The outer side of a humanoid robot's left thigh is closed by a cover that also carries two bearings of the knee's crank drive. From the hip centre, x runs outward, y backward, z up. The thigh's flat joint face lies at x = 30, with M5 threads at (y, z) = (-43, -106), (53, -113), (39, -258) and (29, -322), and 5 mm dowels at (59, -124) and (33, -285).

The knee turns in a bush of 20 x 23 x 10 mm at (0, -400). The crank turns about (6, -160) on a hardened sleeve, 25 mm bore, 30 mm outside and 10 mm long, which the cover must hold. The sleeve's bore has a 1.8 mm chamfer at its outer end. The crank's outer cheek sweeps a 48.3 mm radius and reaches x = 36. At peak torque the sleeve takes 19 kN and the knee bush about 20 kN, along the line between them.

The two bearing forces pull against each other, so I want one stiff piece between them rather than a thin lid with bosses. It is milled from solid 7075 and anodised.

A round room, 49.5 mm in radius and 6.4 mm deep, clears the cheek by 1.2 mm at its rim. In its middle I leave a 25 mm stub for the sleeve, 10 mm high, with a 2 mm fillet at the foot and 8.6 mm of skin behind it. I estimate 260 MPa in that fillet, still to be tested; 6061 would be close to yield there, which settles the alloy.

The stub stands 3.6 mm past the joint face, to x = 26.4, so that it fills the sleeve. The sleeve bears on 8 mm above the fillet, which is 95 MPa on average at 19 kN. A stub that ended at the joint face would leave only 4.4 mm. That would be 170 MPa on average, and far more at the stub's edge, as the load's middle would lie only about 1 mm inside it.

The knee bush sits in a 23 mm seat, 10 mm deep. Between the bearings a 10 mm pocket takes out weight and leaves about 4 to 5 mm of skin. The four screw heads are sunk, with 6 mm of metal under them, and two blind holes take the dowels, so that the bearings line up with the thigh.

The model, in CadQuery:

```python
"""Left thigh cover."""

import math
import cadquery as cq


def sin(degrees):
    return math.sin(math.radians(degrees))


def cos(degrees):
    return math.cos(math.radians(degrees))


THIGH = 400
CLEARANCE = {2.5: 2.9, 3: 3.4, 4: 4.5, 5: 5.5, 6: 6.6, 10: 11}
HEADS = {2.5: (4.5, 2.5, 2), 3: (5.5, 3, 2.5), 4: (7, 4, 3), 5: (8.5, 5, 4), 6: (10, 6, 5)}  # diameter, height, key: ISO 4762
SLIP = 0.05
ROLL_FACE = -22
THIGH_ROWS = [(-440, -49, 49, -38, 30, 4, 5), (-370, -49, 49, -46, 34, 4, 5), (-290, -50, 49, -55, 47, 3.5, 5), (-230, -53, 49, -60, 59, 3.5, 6),
              (-170, -55, 49, -62, 67, 3.5, 6), (-120, -55, 49, -61, 67, 3.5, 6), (-75, -55, 50, -54, 67, 4, 6), (-30, -56, 54, -48, 67, 6, 6), (50, -56, 56, -48, 67, 6, 6)]
THIGH_FRONT = [(42, -445), (45, -240, 2000), (45, 55)]
THIGH_EAR = [(90, -450), (44, -20, 200), (44, 44, 43.9), (-44, 44, 43.9), (-44, -20, 43.9), (-15, -47, 20), (-15, -82, 20), (-90, -135, 40), (-90, -450)]
THIGH_SIDE = [(-70, 55), (ROLL_FACE, 55), (ROLL_FACE, -70, 10), (72, -104), (72, -200), (41, -290, 100), (38, -330, 100), (30, -385, 30), (30, -430, 29.9), (-24, -430, 29.9), (-52, -368, 30), (-70, -300)]
THIGH_RECESS = [(-41, -219, 9), (43, -219, 9), (14, -320, 9), (-38, -320, 9)]
THIGH_SPLIT = 30
THIGH_COVER_TOP = -98
THIGH_FLOOR = 40
KNEE_DRIVE = (6, -160)
KNEE_FACE = 2
THIGH_SCREW_D, THIGH_SCREW_GRIP = 5, 6  # grip: from under the heads to the thread's mouth
THIGH_SCREWS = [(-43, -106), (53, -113), (39, -258), (29, -322)]
THIGH_DOWELS = [(59, -124), (33, -285)]
KNEE_BUSH = (20, 23, 10)
LINK_BUSH = (16, 18, 15)
CRANK_BUSH = (30, 34, 10)
KNEE_LINK_T = LINK_BUSH[2]
CRANK_DISC = 8
CRANK_SLOT = KNEE_LINK_T + 1
CRANK_CHEEK = CRANK_BUSH[2]
CRANK_STUB, STUB_FILLET, CRANK_ROOM_R, CRANK_ROOM_X = 25, 2, 49.5, KNEE_FACE + CRANK_DISC + CRANK_SLOT + CRANK_CHEEK + 0.4  # in the thigh cover


def outline(work, corners):
    """A closed wire on a workplane from corners (u, v) or (u, v, radius)."""
    points = [cq.Vector(c[0], c[1]) for c in corners]
    for k, corner in enumerate(corners):
        here = points[k]
        turn = [here]
        if len(corner) == 3:
            back, on = (points[k - 1] - here).normalized(), (points[(k + 1) % len(points)] - here).normalized()
            half = math.acos(back.dot(on)) / 2
            run = corner[2] / math.tan(half)
            turn = [here + back * run, here + (back + on).normalized() * (corner[2] / math.sin(half) - corner[2]), here + on * run]
        turn = [(p.x, p.y) for p in turn]
        work = work.lineTo(*turn[0]) if k else work.moveTo(*turn[0])
        if len(turn) == 3:
            work = work.threePointArc(turn[1], turn[2])
    return work.close()


def both(half):
    """Corners of a shape that is symmetric in u, from those of its +u side."""
    return [*half, *[(-c[0], *c[1:]) for c in reversed(half)]]


def across_x(at):
    """The (y, z) workplane across X."""
    return cq.Workplane("YZ", origin=(at, 0, 0))


def across_y(at):
    """The (x, z) workplane across Y, which extrudes towards -Y."""
    return cq.Workplane("XZ", origin=(0, at, 0))


def section(z, u0, u1, v0, v1, low, high):
    """A superellipse in two halves. low, high: how full each is, from 2 (an ellipse) to 6 (nearly square)."""
    widest, halves = (v0 + v1) / 2, []
    for way, reach, power in ((1, v1 - widest, high), (-1, v0 - widest, low)):
        points = []
        for angle in range(0, 181, 10):
            radius = (abs(cos(angle)) ** power + abs(sin(angle)) ** power) ** (-1 / power)
            points.append(cq.Vector((u0 + u1) / 2 + way * (u1 - u0) / 2 * radius * cos(angle), widest + reach * radius * sin(angle), z))
        rise = cq.Vector(0, reach * math.radians(10), 0)
        halves.append(cq.Edge.makeSpline(points, tangents=[rise, rise * -1], parameters=[float(i) for i in range(len(points))], scale=False))
    return cq.Wire.assembleEdges(halves)


def even(rows, count=18):
    """Rows at even steps, on curves that pass through the given ones and never overshoot them."""
    steps = [math.hypot(b[0] - a[0], max(abs(v - u) for u, v in zip(a[1:5], b[1:5]))) for a, b in zip(rows, rows[1:])]
    rates = [[(v - u) / h for u, v in zip(a, b)] for a, b, h in zip(rows, rows[1:], steps)]
    slopes = [rates[0], *([2 * p * q / (p + q) if p * q > 0 else 0 for p, q in zip(a, b)] for a, b in zip(rates, rates[1:])), rates[-1]]
    for i in range(count):
        s, k = i * sum(steps) / (count - 1), 0
        while k < len(steps) - 1 and s > steps[k]:
            s, k = s - steps[k], k + 1
        t, h = s / steps[k], steps[k]
        yield [(1 + 2 * t) * (1 - t) ** 2 * a + t * (1 - t) ** 2 * h * p + t * t * (3 - 2 * t) * b + t * t * (t - 1) * h * q
               for a, b, p, q in zip(rows[k], rows[k + 1], slopes[k], slopes[k + 1])]


def flowing(rows):
    """A loft through sections across Z."""
    return cq.Workplane(obj=cq.Solid.makeLoft([section(*row) for row in even(rows)]))


def thigh_form():
    front = outline(across_y(80), both(THIGH_FRONT)).extrude(160)
    ear = outline(across_y(80), THIGH_EAR).extrude(146).faces("<Y").edges().chamfer(24)
    side = outline(across_x(-60), THIGH_SIDE).extrude(120)
    return flowing(THIGH_ROWS).intersect(front).intersect(ear).intersect(side)


def make_left_thigh_cover():
    """Carries the outer knee bush and the crank's outer journal, so it takes the knee link's pull between them."""
    half = cq.Workplane().box(60 - THIGH_SPLIT, 160, THIGH_COVER_TOP + 450, centered=False).translate((THIGH_SPLIT, -80, -450))
    recess = outline(across_x(THIGH_SPLIT), THIGH_RECESS).extrude(THIGH_FLOOR - THIGH_SPLIT)
    crank_room = across_x(THIGH_SPLIT).center(*KNEE_DRIVE).circle(CRANK_ROOM_R).extrude(CRANK_ROOM_X - THIGH_SPLIT)
    stub = across_x(CRANK_ROOM_X - CRANK_CHEEK).center(*KNEE_DRIVE).circle(CRANK_STUB / 2).extrude(CRANK_CHEEK)  # as long as the sleeve, so it stands past the joint face
    part = thigh_form().intersect(half).cut(recess).cut(crank_room).union(stub)
    part = (
        part.edges("%CIRCLE")
        .filter(lambda e: abs(e.radius() - CRANK_STUB / 2) + abs(e.Center().x - CRANK_ROOM_X) < 0.01)
        .fillet(STUB_FILLET)
    )

    knee_bearing_seat = across_x(THIGH_SPLIT).center(0, -THIGH).circle(KNEE_BUSH[1] / 2).extrude(KNEE_BUSH[2])

    head = math.ceil(HEADS[THIGH_SCREW_D][0] * 2 + 0.5) / 2
    clearance = across_x(THIGH_SPLIT).pushPoints(THIGH_SCREWS).circle(CLEARANCE[THIGH_SCREW_D] / 2).extrude(THIGH_SCREW_GRIP)
    counterbores = across_x(THIGH_SPLIT + THIGH_SCREW_GRIP).pushPoints(THIGH_SCREWS).circle(head / 2).extrude(10)
    dowels = across_x(THIGH_SPLIT).pushPoints(THIGH_DOWELS).circle((5 + SLIP) / 2).extrude(5)
    return part.cut(knee_bearing_seat).cut(clearance).cut(counterbores).cut(dowels)


result = make_left_thigh_cover()
```
